The hub joins a valve's lever to its stem, carries the stop and shows the state. Heights are from its underside.

- Stem: 6.94 mm across, reaching up to 10.05 mm.
- The lever has an M7 x 0.75 stud, square to the stem at 5.8 mm. Its tip clamps the stem.
- Opposite the lever, 6.5 mm from the axis, a 4 mm m6 dowel, 10 mm long, hangs 3.5 mm out of the underside.
- A cap is pressed in from above, with a plug 7.03 mm across and 3.5 mm long.
- Room: 18 mm high, and 15 mm from the axis on the side away from the lever.
- Someone may push 100 N on the lever, 46 mm out; the dowel then takes 710 N.
- 300 a year.

One piece has to hold a lever, a dowel, a cap and a stem, so I mill it from 303, which drills and taps easily.

A single 7 mm bore serves twice: it slips on the stem with 0.06 mm of play and grips the cap's plug with 0.03 mm of interference. At 14.4 mm high, the hub keeps the plug 0.85 mm off the stem's end. The 22.4 mm diameter gives the lever's thread 7.7 mm of length.

The dowel's hole is reamed to 3.98 mm for a press fit, 6.5 mm deep, so 3.5 mm stays out. Only 1 mm of metal is left between it and the bore. This is the hub's weak place under the 710 N.

A pointer grows from the side above the dowel and reaches nearly 14 mm. Its roots have a 3.3 mm radius, the cutter's own. The top edge is bevelled.

The part in FreeCAD (millimetres):

```python
"""Hub."""

import math

import FreeCAD as App
import Part
from FreeCAD import Vector

CHAMFER = 0.5
GUIDE_D = 7
PIN_L = 10
PIN_X = -6.5
PIN_OUT = 3.5
PIN_HOLE, PIN_DRILL, PIN_DRILLED = 3.98, 3.8, 7.5
HUB_D = 22.4
HUB_H = 14.4
HUB_TOP_D = 20.6
HUB_BEVEL = 30
POINTER_R, POINTER_ANGLE, POINTER_TIP = 14, 40, 0.4
POINTER_BLEND = 3.3  # the cutter's radius at the pointer's root
HUB_BORE = GUIDE_D  # a slip fit on the stem
LEVER_Z = 5.8
STUD_D = 7


def turned(*points):
    """Revolves an outline of (diameter, place along the axis) about Z."""
    corners = [Vector(d / 2, 0, z) for d, z in points]
    face = Part.Face(Part.makePolygon(corners + corners[:1]))
    return face.revolve(Vector(0, 0, 0), Vector(0, 0, 1), 360)


def drill_point(d):
    return d / 2 / math.tan(math.radians(59))


def drilled(d, depth):
    """A blind hole that ends in a 118 degree point."""
    return turned((0, 0), (d, 0), (d, depth), (0, depth + drill_point(d)))


def hub_outline():
    """A circle with a pointer opposite the lever."""
    r = HUB_D / 2
    angle = math.radians(POINTER_ANGLE)
    along = Vector(math.cos(angle), math.sin(angle), 0)
    normal = Vector(-math.sin(angle), math.cos(angle), 0)

    # the blend touches the pointer's flank and the circle
    off = POINTER_R * math.sin(angle) + POINTER_BLEND
    centre = normal * off - along * math.sqrt((r + POINTER_BLEND) ** 2 - off ** 2)
    to_hub = centre * (-1 / centre.Length)
    middle = to_hub - normal
    middle.normalize()
    flank = centre - normal * POINTER_BLEND
    blend = centre + middle * POINTER_BLEND
    root = centre + to_hub * POINTER_BLEND

    # the rounded tip
    tip_centre = Vector(-POINTER_R + POINTER_TIP / math.sin(angle), 0, 0)
    tip_side = tip_centre + normal * POINTER_TIP
    tip = tip_centre - Vector(POINTER_TIP, 0, 0)

    def other(p):
        return Vector(p.x, -p.y, p.z)

    edges = [
        Part.Arc(root, Vector(r, 0, 0), other(root)).toShape(),
        Part.Arc(other(root), other(blend), other(flank)).toShape(),
        Part.LineSegment(other(flank), other(tip_side)).toShape(),
        Part.Arc(other(tip_side), tip, tip_side).toShape(),
        Part.LineSegment(tip_side, flank).toShape(),
        Part.Arc(flank, blend, root).toShape(),
    ]
    return Part.Face(Part.Wire(edges))


outline = hub_outline()
drop = (POINTER_R - HUB_TOP_D / 2) * math.tan(math.radians(HUB_BEVEL))
hub = outline.extrude(Vector(0, 0, HUB_H))
hub = hub.cut(turned((HUB_TOP_D, HUB_H), (2 * POINTER_R, HUB_H - drop), (2 * POINTER_R, HUB_H)))
hub = hub.cut(Part.makeCylinder(HUB_BORE / 2, HUB_H + 2, Vector(0, 0, -1)))
hub = hub.cut(Part.makeCylinder(STUD_D / 2, HUB_D, Vector(CHAMFER, 0, LEVER_Z), Vector(1, 0, 0)))
hub = hub.cut(drilled(PIN_DRILL, PIN_DRILLED).translated(Vector(PIN_X, 0, 0)))
hub = hub.cut(Part.makeCylinder(PIN_HOLE / 2, PIN_L - PIN_OUT, Vector(PIN_X, 0, 0)))

result = hub
Part.show(result)
```
